- Job: the shelf of a folding tabletop easel. It carries the picture and ties the two front legs together.
- Datum: the middle of the ledge's back face.
- Front legs: 10 mm wide and 9 mm thick, lying flat against the back face. They lean inward by 15.5 degrees from upright.
- Each leg has a 2.8 mm hole, 51.3 mm left or right of the datum and level with it. A 2.5 x 20 mm countersunk wood screw comes through it and stands 11.1 mm out of the leg's front.
- Rear leg: 10 mm wide. When folded, it stops against the back face at the middle.
- Picture: up to 20 mm thick and 250 mm wide, 5 N, up to 25 mm off centre. The ledge slopes back by 21 to 25 degrees in use.
- Room: 180 mm long, 30 mm forward of the legs.
- Indoors, wiped with a damp cloth; matt dark brown.
- Light and cheap; 50,000 a year.

A plain strip of pine, crosscut from planed stock, tumbled and dipped in brown stain, does this job with no shaping. It is 25 mm deep, so a 20 mm canvas stands fully on it. The backward slope holds the picture against the legs, so there is no lip.

The screws decide the thickness. At 8 mm, 2.75 mm of wood remains above and below a 2.5 mm screw. The worst load, 5 N at the front edge, rolls the ledge about its lower back corner, 3.5 mm below the screws. That pulls 5 x 25 / 3.5 = 36 N on the pair, which pine holds easily.

The two pilot holes are 1.7 mm wide and 12 mm deep, just deeper than the screws reach. Both are drilled in one jig, because their spacing must match the legs' angle. A length of 158 mm puts them 27.7 mm from the ends, well away from splitting, and fits the room.

The part in CadQuery (millimetres):

```python
"""Ledge. Centred on the origin, back edge up."""

from math import cos, radians, sin
import cadquery as cq

LEG_W = 10
EDGE_R = 0.5
FRONT_L = 230
SPLAY = 15.5  # of each leg from the centre line, and so the angle of its mitre
TIP_W = 2  # blunt end left beside the mitre
SCREW_FROM_FOOT = 46
LEDGE_L = 158
LEDGE_DEPTH = 25
LEDGE_T = 8
PILOT_D = 1.7
PILOT_DEPTH = 12

# Screw on the centre line of the splayed leg, whose mitre lies against the rear leg
SCREW_X = (
    LEG_W / 2
    + (FRONT_L - SCREW_FROM_FOOT) * sin(radians(SPLAY))
    - (LEG_W / 2 - TIP_W) * cos(radians(SPLAY))
)

ledge = (
    cq.Workplane("XY")
    .box(LEDGE_L, LEDGE_T, LEDGE_DEPTH)
    .edges("|X")
    .fillet(EDGE_R)
    .faces(">Z")
    .workplane(origin=(0, 0, 0))
    .pushPoints([(-SCREW_X, 0), (SCREW_X, 0)])
    .hole(PILOT_D, PILOT_DEPTH)
)

result = ledge
```
